A locker door on an outdoor robot is a shallow tray of 1.5 mm sheet, 274 mm high and 15 mm deep. Its open back needs a flat lining, level with the tray's rim, for a foam seal to press on with about 50 N. The seal's loop runs from 7 to 462 mm behind the hinge line. Two fittings on the door pass through the lining: a catch, 2 mm thick and 30 mm high, at mid-height, 444 mm from the hinge line, and a strut lug, 2 mm thick, from 40 to 160 mm, 21 mm below the door's top edge. Left and right doors are the same tray turned upside down, and one lining should suit both. We need 200 a year.

The seal needs a flat, closed face and little strength, so 1 mm 5052 does, laser-cut and bent. The face is 457.5 mm long and covers the seal's loop with 1 mm or more to spare at each end.

Top and bottom edges turn into the tray by 10.5 mm. These flanges stiffen the thin face and give the adhesive a long, hidden joint. Over them the lining measures 270 mm, in a tray that is 271 mm inside, which leaves 0.5 mm a side for glue. Bent sheet of this size varies by about 0.2 mm either way, in lining and tray alike, so at worst 0.3 mm a side is left. With only 0.1 mm a side to start from, some linings would jam and scrape off their glue. The flanges end 3 mm short of the door's sheet and so clear the tray's inner bends.

The slots are 1 mm larger than the fittings each way. The catch's slot lies at mid-height, and the lug's slot is cut at both top and bottom, so one piece fits a left or a right door. But the slots lie inside the seal's loop, and the hollow behind the lining is open at both ends, outside the loop. Left open, the slots would let rain and dust pass round the seal into the locker, above all through the spare lug slot of 121 x 3 mm. So foil tape, 25 mm wide and 145 mm long, closes that slot from behind before the lining goes in, and laps it by 11 mm or more all round. A bead of sealant then fills the gaps round the catch and the lug. Which slot is spare depends on the door's side, so the tape goes on only when the door is put together.

The part in FreeCAD (millimetres):

```python
"""Lower liner. x runs from the hinge end toward the catch, with the hinge line at x = -230; y = 0 is the door's mid-height; z = 0 is the door's outer face, and z runs inward."""

import math

import FreeCAD as App
import Part
from FreeCAD import Vector

SKIN_T = 1.5
SHELF_TOPS = (408, 686, 889, 1013)
DOOR_DEPTH = 15
LINER_T = 1
DOOR_SPANS = [(low + 1, high - 3) for low, high in zip(SHELF_TOPS, SHELF_TOPS[1:])]
GASKET_Y = (-223, 232)
CATCH_Y = 214
TONGUE_W = 30
FITTING_T = 2
STRUT_DROP = 24
STRUT_FOOT = (-190, -70)


def bend_section(t, r, height):
    """Section of a right-angle bend that starts at the origin and rises to height."""
    c = math.sqrt(0.5)
    outer_start, outer_end = Vector(0, 0, 0), Vector(r + t, r + t, 0)
    inner_start, inner_end = Vector(r, r + t, 0), Vector(0, t, 0)
    tip_outer, tip_inner = Vector(r + t, height, 0), Vector(r, height, 0)
    outer_mid = Vector((r + t) * c, (r + t) * (1 - c), 0)
    inner_mid = Vector(r * c, r + t - r * c, 0)
    edges = [
        Part.Arc(outer_start, outer_mid, outer_end).toShape(),
        Part.LineSegment(outer_end, tip_outer).toShape(),
        Part.LineSegment(tip_outer, tip_inner).toShape(),
        Part.LineSegment(tip_inner, inner_start).toShape(),
        Part.Arc(inner_start, inner_mid, inner_end).toShape(),
        Part.LineSegment(inner_end, outer_start).toShape(),
    ]
    return Part.Face(Part.Wire(edges))


def flange(edge, outward, t, height, width, r=None, up=(0, 0, 1)):
    """Feature: a flange bent up from the sheet's edge; edge is the middle of that edge, on the face away from the bend."""
    outward, up = Vector(*outward), Vector(*up)
    along = outward.cross(up)
    section = bend_section(t, r or t, height)
    section.Placement = App.Placement(Vector(*edge) - along * (width / 2), App.Rotation(outward, up, along, "ZXY"))
    return section.extrude(along * width)


DOOR_HEIGHTS = [high - low for low, high in DOOR_SPANS]
STRUT_Z = [z - STRUT_DROP for z in SHELF_TOPS[1:]]
height = DOOR_HEIGHTS[0]

t, inside, start, end = LINER_T, height - 2 * SKIN_T - 1, GASKET_Y[0] - 1, GASKET_Y[1] + 1.5  # 0.5 a side for glue
web = inside - 4 * t
piece = Part.makeBox(end - start, web, t, Vector(start, -web / 2, DOOR_DEPTH - t))
piece = piece.multiFuse([
    flange(((start + end) / 2, s * (inside / 2 - 2 * t), DOOR_DEPTH), (0, s, 0), t, 10.5, end - start, up=(0, 0, -1))
    for s in (1, -1)
]).removeSplitter()

slots = [Part.makeBox(FITTING_T + 1, TONGUE_W + 1, t, Vector(CATCH_Y - 0.5, -(TONGUE_W + 1) / 2, DOOR_DEPTH - t))]
strut_y = height / 2 - (DOOR_SPANS[0][1] - STRUT_Z[0])
for y in (-strut_y, strut_y):  # the spare one is taped from behind
    slots.append(Part.makeBox(STRUT_FOOT[1] - STRUT_FOOT[0] + 1, FITTING_T + 1, t,
                              Vector(STRUT_FOOT[0] - 0.5, y - (FITTING_T + 1) / 2, DOOR_DEPTH - t)))

result = piece.cut(slots)
Part.show(result)
```
